Runs on a screw to set the preload of a small spring, and shows the setting. Datum: the screw's axis, and the plane of the spring's end at mid-setting.

- Screw: M4 × 0.5, turned with a spanner; this part must not turn with it.
- Spring: 9 mm outside, 7.6 mm inside, pushing forward with up to 3 N.
- Travel: 3 mm forward and 3.7 mm to the rear.
- Front stop: the screw's shoulder, 5 mm across, 5.7 in front.
- Rear stop: a clip on the screw, 8 behind.
- Guide: a slot 2 mm wide between two rails, centred 7.7 to the right. Rail tops are 8 below the axis, the floor 11.7 below.
- A lug in front hides everything up to 8.5 above the axis.
- 3,000 a year.

A guide fin, a pointer and a spring seat in one piece suit moulding, and acetal runs on a steel screw without grease. The body is a 3.2 mm plate. Its fin, 1.4 mm wide, reaches 2.8 mm down between the rails and keeps the nut from turning. An ear on top reaches 12 mm above the axis, so it shows 3.5 mm over the lug.

A 7.3 mm spigot, 4.3 mm long, centres the spring and meets the clip after 3.7 mm. In front, a 9 mm hub ends level with the screw's shoulder at mid-setting. A 5.4 mm recess, 3 mm deep, lets the shoulder in and then stops it.

That leaves 7 mm of thread, 14 turns. The cored hole, 3.2 mm at the spigot's end and 3 mm at the recess, is too tight for the tap, so after moulding it is drilled out to 3.5 mm and then tapped. The mould parts on the spring's seat, with 1° of draft on the plate and 2° on hub and spigot.

CAD program (CadQuery, mm):

```python
"""Zero nut."""

import cadquery as cq

DRAFT = 1
CORE_DRAFT = 2
EDGE_R = 0.7
ZERO_D = 5
ZERO_THREAD = 4
ZERO_TRAVEL = (-3, 3.7)
NUT_Y, NUT_HUB, SPIGOT = (119.8, 123), (9, 2.5), (7.3, 4.3)
NUT_PLATE = ((-5.4, -2.8, 1), (-2.4, -5.8, 1), (7, -5.8, 1), (7, -10.8, 0.5), (8.4, -10.8, 0.5), (8.4, 11, 1), (7.6, 12, 0.5), (5.9, 12, 0.5),
             (5.5, 6, 2), (-2.4, 6, 1.5), (-5.4, 3.4, 1))  # guide fin below, pointer ear above


def outline(*corners):
    """A polygon from corners (x, y, radius)."""
    points = [c[:2] for c in corners]
    sketch = cq.Sketch().polygon(points + points[:1])
    for x, y, radius in corners:
        sketch.reset().vertices(cq.selectors.NearestToPointSelector((x, y, 0))).fillet(radius)
    return sketch.reset()


# z = 0 on the spring's seat, toward the front
plate = NUT_Y[1] - NUT_Y[0]
top = plate + NUT_HUB[1]

nut = (
    cq.Workplane("XY")
    .placeSketch(outline(*NUT_PLATE))
    .extrude(plate, taper=DRAFT)
    # hub, rounded at its rim and its foot
    .copyWorkplane(cq.Workplane("XY", origin=(0, 0, plate)))
    .circle(NUT_HUB[0] / 2)
    .extrude(NUT_HUB[1], taper=CORE_DRAFT)
    .edges("%CIRCLE")
    .filter(lambda e: e.radius() > 4)
    .fillet(EDGE_R)
    # spigot
    .copyWorkplane(cq.Workplane("YX"))
    .circle(SPIGOT[0] / 2)
    .extrude(SPIGOT[1], taper=CORE_DRAFT)
    # recess for the screw's shoulder
    .copyWorkplane(cq.Workplane("YX", origin=(0, 0, top)))
    .circle((ZERO_D + 0.4) / 2)
    .cutBlind(-ZERO_TRAVEL[0], taper=DRAFT)
    # thread
    .copyWorkplane(cq.Workplane("XY", origin=(0, 0, top)))
    .pushPoints([(0, 0)])
    .hole(ZERO_THREAD)
)

result = nut
```
